The battery of a small robot doubles as a swinging counterweight, so its case must hold the cells as far from the swing axis as the room allows. The datum is that axis, level with the case's underside. The pack weighs 490 g and measures 58 outward, 64 across and 63 high, with a 4.5 mm board on its inner end. Its cells may swell by 5 mm across. A lid 2.4 mm thick closes the inner end from x 29, with M3 threads at x 35.6, z 33.5 in both sides. The case turns between leg brackets: free height runs from −8 to 72 at radius 100, and closes to 11 to 53 at radius 128. A sliding foot with an M3 screw supports it at x 55, with its seat at z −9.5, under 7 N. Indoor use; ten a year.

The cells belong at the outer end, so the case opens inward and its closed end lies at x 100. With 1.8 mm walls it is 74 mm wide and 67 mm high. Its outer corners swing at a radius of 107 mm, and 5 mm roundings widen their gap to the leg brackets.

Inside it is 70.4 mm wide for a 64 mm pack. The 3.2 mm on each side takes soft foam, which gives way as the cells swell. The height leaves only 0.4 mm, so the pack does not rattle.

The case is printed in PLA standing on its closed end, which makes the walls true and needs no support inside. A 12 mm square post reaches down to the sliding foot's seat, with a hole 7 mm deep for an M3 insert. The post's outer side slopes at 45 degrees, because that side faces the bed and would otherwise hang free. Two 3.4 mm holes near the mouth take the lid's screws.

CAD program (CadQuery, mm):

```python
"""Battery case. Open toward the shifter's axis, so that the cells lie against its outer end. Origin on that axis, level with its underside."""

import cadquery as cq

EDGE = 0.4
LEAD_IN = 0.8
CLEAR = {2: 2.4, 2.5: 2.9, 3: 3.4, 4: 4.5, 5: 5.5}  # ISO 273 medium
INSERT_WALL = 0.5
DECK_Z = 157
GLIDE_X = 55
GLIDE_T = 5
GLIDE_POST_D, GLIDE_HOLE = 12, 7
GLIDE_SHIM = (3.2, 7, 0.5)  # ISO 7089 M3; one more or less sets the glide on the deck
GLIDE_POST_Z = DECK_Z + GLIDE_T + GLIDE_SHIM[2]
CASE_X0, CASE_X1, CASE_W = 29, 100, 74
CASE_Z, CASE_H = 172, 67  # it swings between the housings' lugs and gussets
CASE_WALL, CASE_CORNER = 1.8, 5
LID_T = 2.4
LID_BLOCK = (8.4, 8, 16)
CASE_ROOM = (CASE_X1 - CASE_X0 - CASE_WALL - LID_T, CASE_W - 2 * CASE_WALL, CASE_H - 2 * CASE_WALL)

mouth, post = CASE_X0 + LID_T, GLIDE_POST_Z - CASE_Z

room = (
    cq.Workplane("YZ", origin=(mouth, 0, CASE_H / 2))
    .rect(CASE_ROOM[1], CASE_ROOM[2])
    .extrude(CASE_ROOM[0])
    .edges("|X")
    .fillet(CASE_CORNER - CASE_WALL)
)
case = (
    cq.Workplane("YZ", origin=(mouth, 0, CASE_H / 2))
    .rect(CASE_W, CASE_H)
    .extrude(CASE_X1 - mouth)
    .edges("|X")
    .fillet(CASE_CORNER)
    .faces(">X")
    .edges()
    .chamfer(LEAD_IN)
    .cut(room)
)
rim = case.faces("<X").val().innerWires()[0]
case = case.newObject(rim.Edges()).chamfer(EDGE)

# A post under the cells runs on the deck, on a glide
glide_post = (
    cq.Workplane("XZ", origin=(GLIDE_X, 0, 0))
    .polyline([
        (-GLIDE_POST_D / 2, 0),
        (-GLIDE_POST_D / 2, post),
        (GLIDE_POST_D / 2, post),
        (GLIDE_POST_D / 2 - post, 0),
    ])
    .close()
    .extrude(GLIDE_POST_D / 2, both=True)
)
insert_hole = (
    cq.Workplane("XY", origin=(GLIDE_X, 0, post))
    .circle(3 / 2 + INSERT_WALL)
    .extrude(GLIDE_HOLE)
)
lid_holes = (
    cq.Workplane("XZ", origin=(mouth + LID_BLOCK[0] / 2, 0, CASE_H / 2))
    .circle(CLEAR[3] / 2)
    .extrude(CASE_W, both=True)
)

result = case.union(glide_post).cut(insert_hole).cut(lid_holes)
```
